Requirements for the port that carries the pressure switch on a compressed air tank:

- Female 1/2 NPT thread (pipe 21.3 mm, 14 threads an inch), radial to the tank, open to the air inside.
- It is welded into a cylindrical steel wall of 914.4 mm outside diameter and 6.35 mm thickness, from inside and outside. Each weld needs a throat of at least 4.45 mm.
- The wall gets a flat 0.8 mm deep round the hole; hole and flat are cut to suit the port.
- 13.8 bar working pressure, 17.9 bar on test. Metal lost to the hole must be replaced.
- The thread must stay usable after welding.
- The port sets its own depth and angle when pushed in from outside.

The switch hangs on this port alone. 600 are made a year.

A flat 0.8 mm deep on this cylinder is 54 mm wide, so a 54 mm flange still seats all round and squares the port. Below it a 49.6 mm pilot passes through the wall.

That is a lot of steel for a small thread, and it does two jobs. Nearly 15 mm between thread and weld spares the thread the worst of the heat, though the whole port still gets hot, so the thread is chased by hand with a taper tap after welding. The pilot's section, about 470 mm², also exceeds the 318 mm² that the 50 mm hole removes.

The part is turned from P355, a weldable match for the tank. An 8 mm upright rim takes the outer 6.5 mm fillet, whose throat is 4.6 mm. The 32 mm length leaves more than 7 mm of pilot inside for the other. Above the rim the body narrows to a 38 mm neck.

The thread is 16.5 mm deep. A relief three pitches long lets the tool run out, and a 17 mm passage opens into the tank.

CAD program (build123d, mm):

```python
"""Control coupling."""

from math import radians, tan
from typing import NamedTuple
from build123d import *

INCH = 25.4
NPT_TAPER, NPT_HEIGHT = 1 / 16, 0.75  # on the diameter; of the pitch
PORT_PLAY = 0.4  # a coupling's pilot in its hole, on the diameter
LEDGE = 2  # the flange's seat round the hole; narrow, so that the fillet fills it where the shell curves away
SHOULDER_ANGLE = radians(30)
EDGE, MOUTH = 1, 0.3  # chamfers round a coupling's ends; in its mouth, beyond the pipe's diameter


class Port(NamedTuple):
    """A weld coupling with a female NPT taper thread to ASME B1.20.1. Its flange seats on the tank's wall, and its pilot passes through."""

    npt: str
    pipe: float  # the pipe's outside diameter
    tpi: float
    e1: float  # the standard's pitch diameter at the mouth
    flange: float  # diameter
    neck: float  # diameter at the face
    proud: float  # face above the seat
    length: float  # leaves a land of 7 or more for the fillet inside the shell
    thread: float  # its depth
    drill: float = 0  # the passage of a small port
    rim: float = 8  # the flange's upright edge, a land for the fillet outside

    @property
    def pitch(self):
        return INCH / self.tpi

    @property
    def major(self):
        # The thread is cut tapered, and drawn and listed plain at the major diameter of its inner end
        return round(self.e1 + NPT_HEIGHT * self.pitch - self.thread * NPT_TAPER, 2)

    @property
    def relief(self):
        # Depth to which the thread's relief runs: right through a large port
        return self.thread + 3 * self.pitch if self.drill else self.length + EDGE

    @property
    def hole(self):
        return self.flange - 2 * LEDGE

    @property
    def pilot(self):
        return self.hole - PORT_PLAY

    @property
    def seat(self):
        return self.flange + 2 * EDGE


CONTROL = Port("1/2", 21.34, 14, 19.77, flange=54, neck=38, proud=17, length=32, thread=16.5, drill=17)  # pressure switch


def coupling_outline(port):
    """(radius, z) from the face down the outside: neck, shoulder, rim, seat at z = 0, pilot and its lead-in."""
    neck, flange, pilot, end = port.neck / 2, port.flange / 2, port.pilot / 2, port.proud - port.length
    return [(neck - EDGE, port.proud), (neck, port.proud - EDGE), (neck, port.rim + (flange - neck) * tan(SHOULDER_ANGLE)),
            (flange, port.rim), (flange, 0), (pilot, 0), (pilot, end + EDGE), (pilot - EDGE, end)]


port = CONTROL

with BuildPart() as ring:
    with BuildSketch(Plane.XZ):
        Polygon(*coupling_outline(port), (0, port.proud - port.length), (0, port.proud), align=None)
    revolve(axis=Axis.Z)
    with Locations((0, 0, port.proud)):
        CounterSinkHole(port.major / 2, port.pipe / 2 + MOUTH, depth=port.relief, counter_sink_angle=90)
        if port.drill:
            Hole(port.drill / 2)

result = ring.part
```
